In a 10 L stirred vessel one addition has to enter below the surface of a full culture, which stands about 102 mm under the lid's underside. The part hangs from a lid fitting with a 2.5 mm bore, whose 10.1 mm socket ends 2 mm below the lid, and it also helps to carry a baffle cage: a 1.9 mm thick lug is welded to its side between 135 and 149 mm below the lid. The cage can push sideways with up to 6.3 N, the surroundings are culture, detergent and steam at 121 °C, and 300 pieces a year are needed.

This is a pipe and a hanger at once, and a straight length of stock tube does both. It is 316L (1.4435), so that it can be welded to fitting and lug and bears the culture and the steam.

The outside is 10 mm, which the socket centres with 0.1 mm of play. A 1 mm wall leaves an 8 mm bore, ten times the area of the fitting's 2.5 mm passage, so the tube doesn't throttle the feed.

The length is 148 mm. From the socket's floor it reaches 150 mm below the lid, 1 mm past the lug, so the lug can be welded over its full height. The mouth then lies 48 mm under the surface of a 10 L culture.

If this tube alone took the cage's push, the stress at the fitting would be 6.3 × 139 / 58 = 15 MPa. Both ends are sawn square.

The model, in FreeCAD:

```python
"""Feed tube. Its lower mouth is at z = 0, 150 mm below the lid's underside, and z points up."""

import FreeCAD as App
import Part
from FreeCAD import Vector

FEED_D, FEED_WALL, FEED_LENGTH = 10, 1, 148  # it ends in the culture

d = FEED_D
inside = FEED_D - 2 * FEED_WALL
length = FEED_LENGTH

ring = Part.makeCylinder(d / 2, length)
ring = ring.cut(Part.makeCylinder(inside / 2, length))

result = ring
Part.show(result)
```
